1,200,000 clamping screws a year, six to a socket. Each presses a copper core of 2.5 to 10 mm² against the far wall of a 4.5 mm bore in a brass block.

Measure from the bore's axis. The M4 thread in the block runs from 2.25 to 5 mm. Beyond it lies a plastic channel 6.5 mm wide that ends at 12.75 mm; from there only a slot 4.5 mm wide leads out, for a flat screwdriver. The screw must stay captive in that channel. Backed out, it leaves the bore free; driven in, it can reach the far wall with nothing else touching first.

Tightening torque is 1.1 N m. The air is damp. Fine strands must not be cut.

At this number the screw is cold headed from C10C, slotted, thread rolled and zinc plated against the damp.

Its length follows from the two end positions. The shank is 8 mm long. Backed out, its tip is at the bore's edge and the head's top at 2.25 + 8 + 2.2 = 12.45 mm, just inside the channel. Driven 4.5 mm to the far wall, the underside of the head still stands 0.75 mm off the block.

The head is 6 mm across: free in the 6.5 mm channel, too big for the 4.5 mm slot. Its driver slot is 1 mm wide and 1.1 mm deep, half the head's height.

The tip is a dome 1.2 mm high with a radius of about 2.27 mm. It matches the bore, so it can close on thin cores and has no edge to cut strands. At 1.1 N m it presses with about 1.1 / (0.2 × 0.004) = 1,400 N.

CAD program (build123d, mm):

```python
"""Terminal screw, drawn with z along its axis from the underside of the head, tip down. Backed out, the bore's axis lies at z = -10.25."""

from build123d import *

EDGE = 0.6
UP, DOWN = (Align.CENTER, Align.CENTER, Align.MIN), (Align.CENTER, Align.CENTER, Align.MAX)
SCREW_D = 4
SCREW_L = 8
SCREW_TIP = 1.2
HEAD_D, HEAD_H, SLOT_W, SLOT_H = 6, 2.2, 1, 1.1

with BuildPart() as screw:
    Cylinder(HEAD_D / 2, HEAD_H, align=UP)
    fillet(screw.edges().sort_by(Axis.Z)[-1], EDGE)
    with BuildSketch(Plane.XZ):
        with BuildLine():
            tip = TangentArc((0, -SCREW_L), (SCREW_D / 2, SCREW_TIP - SCREW_L), tangent=(1, 0))
            Polyline(tip @ 1, (SCREW_D / 2, 0), (0, 0), tip @ 0)
        make_face()
    revolve()
    with Locations((0, 0, HEAD_H)):
        Box(HEAD_D, SLOT_W, SLOT_H, align=DOWN, mode=Mode.SUBTRACT)

result = screw.part
```
